We need an edging round the door opening of a delivery robot. It hides the raw edges of two side covers and finishes the sill. Datum: body axis, floor, and angles from the door's middle.

The side covers are 3 mm thick, outer radius 213. Their edges run up at about 45 degrees from 603 mm, lean back from 47 degrees at 795 to 66 at 842, and reach the side seam near 864. Under the sill stands a panel, inner radius 207, top at 603, 262 wide. The door turns behind all this, outer radius 201.5, and must not be touched. Above sits a cap that is lifted off for service. Its radius is 206 at 830 mm and widens downward by 1 degree. Its foot reaches in behind the side covers: down to 765 beside the door, to 824 along the side, and to 856 to 866 near the side seam. Within 138 mm of the middle nothing may stand above 603. Guests rest parcels on the sill: 100 N. One per robot, 2,000 a year.

One moulding goes round both jambs and the sill, and sets the distance of the two side covers before they reach the robot. It cannot hold them there alone: each jamb joins the sill through a neck of about 5 x 4 mm, and 2 N at the jamb's top, 240 mm higher, bends this neck with 36 MPa, close to the 40 at which ABS yields. So a fixture on their outside holds both side covers from the bonding until they are screwed to the robot from within. It is ABS, drawn toward the door side.

The edging is a bevel 9 mm wide. It falls from the skin at 213 to 205.5. Its back stays at radius 204, which leaves 2.5 mm to the door. From 762 mm up it leaves room for the cap behind it: there the bevel is only 5.3 to 7.5 mm wide and ends 1.5 mm outside the cap, at radius 208.7 to 206.8.

The cap needs this gap to lift off freely. Its tips beside the door have radius 207.1 and rise 55 mm past the edging, which narrows by 0.95 mm on that way. With a gap of 0.6 mm they would jam by 0.35 mm; 1.5 mm leaves 0.5 mm as the tips pass. Beyond the side seam another edging carries on with a gap of 0.6 mm. Its designer is asked for 1.5 mm at the seam, or the two meet in a step of 0.9 mm.

At the sill a lip, radius 203 to 206.9, reaches 15 mm down behind the panel. It comes nearest to the door, with 1.5 mm between them. Beyond 138 mm from the middle it also rises 15 mm, to join the jambs. There the full tips of the bevels would stand only about 137.5 mm from the middle, 0.5 mm too near: from 603 to about 610 mm they are cut back to 138.

The piece is bonded, with 0.1 mm for the adhesive, since screws would show or foul the door. Behind the panel the bond is about 284 mm long and 15 high. A 100 N parcel loads it with only 0.024 MPa.

The part in FreeCAD (millimetres):

```python
"""Door surround. The white edging of both side covers, joined by the outer lip of the sill."""

from math import cos, degrees, radians, sin, tan
import FreeCAD as App
import Part
from FreeCAD import Vector

WALL = 3
SEAM = 0.5
BOND = 0.1
DRAFT = 1
BODY_R = 213
SILL_Z, PANEL_R, JAMB_R = 603, 210, 204
BEVEL_W, LIP_R, LIP_H, LIP_HALF = 9, 203, 15, 138
JAMB_LINE = [(44, 585), (45.6, 680), (46.3, 750), (47.2, 795), (49.8, 820), (56, 834), (66, 842), (78, 853), (94, 868)]  # (angle, z)
CAP_R, CAP_R_Z = 206, 830
CAP_FOOT_Z, CAP_PLAY = 824, 1.5  # the cap's tips use up 0.95 of this play as they rise past the edging
CAP_HEM = [(220, 921), (-42, 855.5), (-46, CAP_FOOT_Z), (-121, CAP_FOOT_Z), (-140, 765), (-220, 765)]  # (y, z)
OPENING = 43.8


def around(r, angle, z=0):
    """A point at a radius from the body's axis."""
    return Vector(r * sin(radians(angle)), -r * cos(radians(angle)), z)


def head(z, inset=0):
    """(r, z) on the cone of the cap."""
    return (CAP_R - (z - CAP_R_Z) * tan(radians(DRAFT)) - inset, z)


def turned(*points, start=0, end=360):
    """A profile of (r, z) revolved about z between two angles."""
    corners = [around(r, start, z) for r, z in points]
    face = Part.Face(Part.makePolygon(corners + corners[:1]))
    return face.revolve(Vector(0, 0, 0), Vector(0, 0, 1), end - start)


def across(*points, half=300):
    """An outline of (y, z) extruded through the width of the robot."""
    corners = [Vector(-half, y, z) for y, z in points]
    return Part.Face(Part.makePolygon(corners + corners[:1])).extrude(Vector(2 * half, 0, 0))


def block(x0, x1, y0, y1, z0, z1):
    return Part.makeBox(x1 - x0, y1 - y0, z1 - z0, Vector(x0, y0, z0))


def stations(line, count=48):
    """Stations along a line on the skin: for each the point on the body's axis at its height, the way out of the body and the way across the line."""
    path = Part.BSplineCurve()
    path.interpolate([Vector(BODY_R * radians(angle), z, 0) for angle, z in line])
    length = path.length()
    for k in range(count + 1):
        at, way = path.getD1(path.parameterAtDistance(length * k / count, path.FirstParameter))
        way.normalize()
        angle = degrees(at.x / BODY_R)
        yield Vector(0, 0, at.y), around(1, angle), around(-way.y, angle + 90, way.x)


def bevel(line, inner, seat):
    """The chamfered edging that runs along a line on the skin, in to the radius inner(z)."""
    sections = []
    for at, out, side in stations(line):
        r = inner(at.z)
        corners = [(BOND, BODY_R), (BEVEL_W, r + 1.5), (BEVEL_W - 2.5, r), (BOND, max(BODY_R - seat, r + 1))]
        points = [at + out * radius + side * u for u, radius in corners]
        sections.append(Part.makePolygon(points + points[:1]))
    return Part.makeLoft(sections, True, False, False, 8)


def head_cone(inset, low=700, high=990):
    return turned((0, low), head(low, inset), head(high, inset), (0, high))


def above_hem(drop=0):
    """All that lies above the cap's lower edge."""
    return across(*[(y + drop, z - drop) for y, z in CAP_HEM], (-220, 1000), (220, 1000))


def cap_room(play):
    """The room that the cap takes in its neighbours."""
    return head_cone(-play).common(above_hem(2 * play))


edging = bevel(JAMB_LINE, lambda z: JAMB_R, 6.5)
edging = edging.common(block(LIP_HALF, 300, -300, -SEAM / 2, SILL_Z, 900))  # keeps the bevel's tip out of the free width over the sill
edging = edging.cut(cap_room(CAP_PLAY))

r = PANEL_R - WALL - BOND
lip = turned((LIP_R, SILL_Z - LIP_H), (r, SILL_Z - LIP_H + 0.05), (r, SILL_Z + LIP_H), (LIP_R, SILL_Z + LIP_H), start=-OPENING, end=OPENING)
above = turned((195, SILL_Z), (215, SILL_Z - 1), (215, SILL_Z + 20), (195, SILL_Z + 20), start=-60, end=60)
lip = lip.cut(above.common(block(-LIP_HALF, LIP_HALF, -300, 0, 500, 700)))

surround = lip.fuse([edging, edging.mirror(Vector(0, 0, 0), Vector(1, 0, 0))]).removeSplitter()

result = surround
Part.show(result)
```
